Eight gearmotors stand in a ring in a robot's forearm, and each needs a mount by which it can be taken out downward on its own. Take the motor's shaft as datum, with x pointing away from the ring's centre, 26 mm off. The gearhead is 19 mm across, with a 7 mm pilot 1.5 high and two M2 threads, 5 deep, at x = ±7.5. Above lies a flat plate with a 10 mm seat round the shaft, 1.5 deep and open into an 11.5 mm bore above it, and two M2.5 threads at x = -12.66, y = ±2.65. The neighbouring mounts are 45° round the ring, and a shell of 37.1 mm radius from the ring's centre slides past outside. Peak torque is 1.5 N m. That makes 1,600 pieces a year.

The motor must come away with its mount while the plate above stays put, so the mount is a thin piece between the two: 2.5 mm of 7075, milled.

A 9.97 mm spigot, 1.5 high, centres it in the seat above, and a 7.02 mm hole centres the gearhead. The gearhead's M2 screws are countersunk from the top, because that face lies flat on the plate.

The two M2.5 screws sit on the inner side, in the open middle of the ring, where a driver reaches them from below. Their 4.5 mm heads pass the gearhead by 1.2 mm. At 12.9 mm from the shaft they share the peak torque with 1.5 / 0.0129 / 2 = 58 N each.

The outline narrows from 15 mm to 8.6 mm at the inner end, which leaves about 0.6 mm to the next mount. The outer end narrows too and stays inside the shell.

The model, in CadQuery:

```python
"""Motor plate. It goes up with its gearmotor; its two M2.5 screws are driven from below."""

from math import cos, radians, sin
import cadquery as cq

CLEAR = {1.6: 1.8, 2: 2.2, 2.5: 2.7, 3: 3.4, 4: 4.5, 5: 5.3, 6: 6.6, 12: 12.2}
SUNK_SEAT = 4.6
LEAD_IN = 0.3
MOTOR_R = 26
MOTOR_PILOT = 7
MOTOR_SCREW_R = 7.5
MOTOR_ANGLES = [22.5 + 45 * k for k in range(8)]
PLATE_T = 2.5
PLATE_OUTLINE = [(-15, 4.3), (-6, 7.5), (4, 7.5), (10.4, 3)]
PLATE_SPIGOT = 9.97
PLATE_SPIGOT_H = 1.5
PLATE_SCREW_R = 13.6


def polar(r, angle):
    return r * cos(radians(angle)), r * sin(radians(angle))


def ring(r, count, start=0):
    return [polar(r, start + 360 * k / count) for k in range(count)]


MOTOR_SCREWS = ring(MOTOR_SCREW_R, 2)
PLATE_SCREWS = ring(PLATE_SCREW_R, 16, MOTOR_ANGLES[0] / 2)
PLATE_HOLES = [(PLATE_SCREWS[0][0] - MOTOR_R, side * PLATE_SCREWS[0][1]) for side in (1, -1)]

plate_top = cq.Workplane("XY", origin=(0, 0, PLATE_T))

plate = (
    cq.Workplane("XY")
    .polyline([(x, -y) for x, y in PLATE_OUTLINE] + PLATE_OUTLINE[::-1])
    .close()
    .extrude(PLATE_T)
    .edges("|Z")
    .fillet(1.5)
    .copyWorkplane(plate_top)
    .circle(PLATE_SPIGOT / 2)
    .extrude(PLATE_SPIGOT_H)
    .faces(">Z")
    .edges()
    .chamfer(LEAD_IN)
    .faces(">Z")
    .workplane()
    .hole(MOTOR_PILOT + 0.02)
    .copyWorkplane(plate_top)
    .pushPoints(MOTOR_SCREWS)
    .cskHole(CLEAR[2], SUNK_SEAT, 90)
    .copyWorkplane(plate_top)
    .pushPoints(PLATE_HOLES)
    .hole(CLEAR[2.5])
)

result = plate
```
